We need a traditional turned leg for a white dressing table, four to a table, 12,000 a year. The buyer screws it in by hand.

Heights are from the room floor. The leg's top bears on the underside of the case at 469 mm. That underside is flat to 28 mm from the leg's axis. An M8 x 100 hanger bolt joins them on the axis, with 60 mm in the leg and 40 mm standing out.

Underneath goes a plastic glide, 20 mm across and 4 mm high, held by one 3 x 20 screw.

Allow 300 N downward. The hard case is a foot that catches on a rug: 120 N sideways at the floor. The table lives in a heated bedroom and gets knocked by vacuum cleaners.

The sideways load governs, so I want straight-grained hardwood: beech, turned with the grain along the leg, then bored at both ends and painted.

The top ends in a collar 50 mm across. It stays on the flat of the case, and its rim gives the bolt a lever against bending.

Below it come a ball, a neck, a shaft that tapers from 52 mm to 41 mm, and a ring above the foot. The neck is the weakest place, 34.3 mm across and 388 mm up. There 120 N gives 47 Nm, and over 3,960 mm³ that is 12 MPa, far below beech's strength. A 3 mm radius softens the notch.

The bolt's pilot is 6 mm wide and 62 mm deep. It ends inside the ball, 19 mm above the neck, so the neck stays solid. The foot is 35 mm across and covers the glide.

CAD program (CadQuery, mm):

```python
"""Leg."""

import cadquery as cq

BOARD = 18
DESK_H = 760
CASE_H = 255
PILOT = {3: 2.1, 3.5: 2.5, 4: 2.8, 4.2: 3}
LEG_D = 52
GLIDE_H = 4
GLIDE_PILOT = 19
STUD_PILOT = 6
STUD_DEPTH = 62
TOP_Z = DESK_H - BOARD
CASE_Z = TOP_Z - CASE_H
LEG_TOP = CASE_Z - BOARD


def leg_profile():
    """Radius and height, from the foot up."""
    r = LEG_D / 2
    outline = (
        cq.Workplane("XZ")
        .moveTo(0, GLIDE_H)
        .lineTo(17.5, GLIDE_H)
        .lineTo(20, 25)  # foot
        .threePointArc((24, 31), (20.5, 37))  # ring
        .threePointArc((24.5, 210), (r, 350))  # shaft
        .tangentArcPoint((22.5, 378), relative=False)  # shoulder
        .lineTo(20.5, 380)
        .lineTo(16.5, 389)  # neck
        .threePointArc((r, 409), (19, 427))  # ball
        .lineTo(25, 456)
        .lineTo(25, LEG_TOP)
        .lineTo(0, LEG_TOP)  # collar
        .close()
    )
    face = cq.Face.makeFromWires(outline.val())
    face = face.fillet2D(1.6, [v for v in face.Vertices() if round(v.Z) in (25, 37, 380, 427)])
    return face.fillet2D(3, [v for v in face.Vertices() if round(v.Z) == 389])


leg = cq.Workplane("XZ").newObject([leg_profile()]).revolve(360, (0, 0, 0), (0, 1, 0))

stud_hole = (
    cq.Workplane("XY", origin=(0, 0, LEG_TOP)).circle(STUD_PILOT / 2).extrude(-STUD_DEPTH)
)
glide_hole = (
    cq.Workplane("XY", origin=(0, 0, GLIDE_H)).circle(PILOT[3] / 2).extrude(GLIDE_PILOT)
)

result = leg.cut(stud_hole).cut(glide_hole)
```
